This fixed contact of a 12 kV, 1000 A switch serves two pairs of sprung blades, each pair 9 mm apart when free. Measure heights from the main shaft's axis, and depths from a plane 188 mm in front of it. The main blades, 50 high at height 0, come down from above and reach 26 deep; they have lead-ins. The earthing blades, 40 high at 210 below, come up from below, reach 32 deep and have none. Each blade should be spread 0.5 mm. A terminal pad has a groove 10.1 wide, its floor 50 deep, from 23 above to 53 below. The supporting bracket has a seat that fills the first 8 mm of depth from 53.5 to 173.5 below, slit open from 130 down. Its M12 bolts cross 28 deep, at 73.5 and 161 below. Faults bring 31.5 kA for 4 s. Make 3,000 a year.

One flat piece of copper can meet both blade pairs, so no joint lies between them. It is cut from 10 mm plate, which spreads each blade by the 0.5 mm asked, then milled, brazed into the pad's groove and silvered.

The top and bottom edges are rounded almost to a full half circle. The earthing blades have no lead-in, so the lower end also tapers at 1 in 10 on both faces from 222 below, and its corner on the shaft's side is cut off by 10 mm.

A notch 8.5 mm deep clears the bracket's seat. It ends where the slit begins, and from there the tongue keeps its full width of about 40 mm. The two 13 mm bolt holes are the weak spot: about 270 mm2 remains, or 117 A/mm2 in a fault. The bracket clamped beside it carries part of that; a test must confirm it.

CAD program (CadQuery, mm):

```python
"""Lower tongue. Main tongue above and earthing tongue below, notched over the bracket's seat."""

import cadquery as cq

CLEAR = {8: 8.5, 10: 11, 12: 13, 16: 17.5}  # bolt holes
TONGUE_T = 10
TONGUE_X = 188
TONGUE_W = 55
PAD_T = 7
GROOVE = 2
LOWER_PAD_L = 76
LOWER_PAD_Z = 23
LOWER_BRACKET = (54, 120, 8, 7)
SLIT_Z = -130  # from here down the seat is slit, and the tongue keeps its width
BRACKET_TOP = LOWER_PAD_Z - LOWER_PAD_L - 0.5
TONGUE_BOLTS = [(216, -73.5), (216, -161)]
EARTH_TONGUE_W, EARTH_TONGUE_TIP, EARTH_TONGUE_CORNER = 40, -237, 10
BEVEL_L, BEVEL = 10, 1  # shallow lead-in that spreads the blades

_, height, wall, _ = LOWER_BRACKET
back, top, bottom = TONGUE_W - PAD_T + GROOVE, BRACKET_TOP + 0.5, BRACKET_TOP - height - 0.5

tongue = (
    cq.Workplane("XY")
    .polyline([
        (0, LOWER_PAD_Z), (0, top), (wall + 0.5, top), (wall + 0.5, SLIT_Z), (0.5, SLIT_Z - wall), (0, bottom),
        (0, EARTH_TONGUE_TIP + EARTH_TONGUE_CORNER), (EARTH_TONGUE_CORNER, EARTH_TONGUE_TIP),
        (EARTH_TONGUE_W, EARTH_TONGUE_TIP), (EARTH_TONGUE_W, bottom), (back, top), (back, LOWER_PAD_Z),
    ])
    .close()
    .extrude(TONGUE_T / 2, both=True)
)

# lead-ins
tongue = (
    tongue.faces("|Z")
    .edges()
    .filter(lambda e: e.Center().y < EARTH_TONGUE_TIP + EARTH_TONGUE_CORNER or e.Center().y > LOWER_PAD_Z - 1)
    .fillet(TONGUE_T / 2 - 0.05)
)

bevel = (
    cq.Workplane("YZ", origin=(0, EARTH_TONGUE_TIP + TONGUE_T / 2, TONGUE_T / 2))
    .polyline([(BEVEL_L, 0), (-BEVEL_L, 0), (-BEVEL_L, -2 * BEVEL)])
    .close()
    .extrude(TONGUE_W)
)
tongue = tongue.cut(bevel).cut(bevel.mirror("XY"))

result = (
    tongue.copyWorkplane(cq.Workplane("XY", origin=(0, 0, TONGUE_T / 2)))
    .pushPoints([(x - TONGUE_X, z) for x, z in TONGUE_BOLTS])
    .hole(CLEAR[12])
)
```
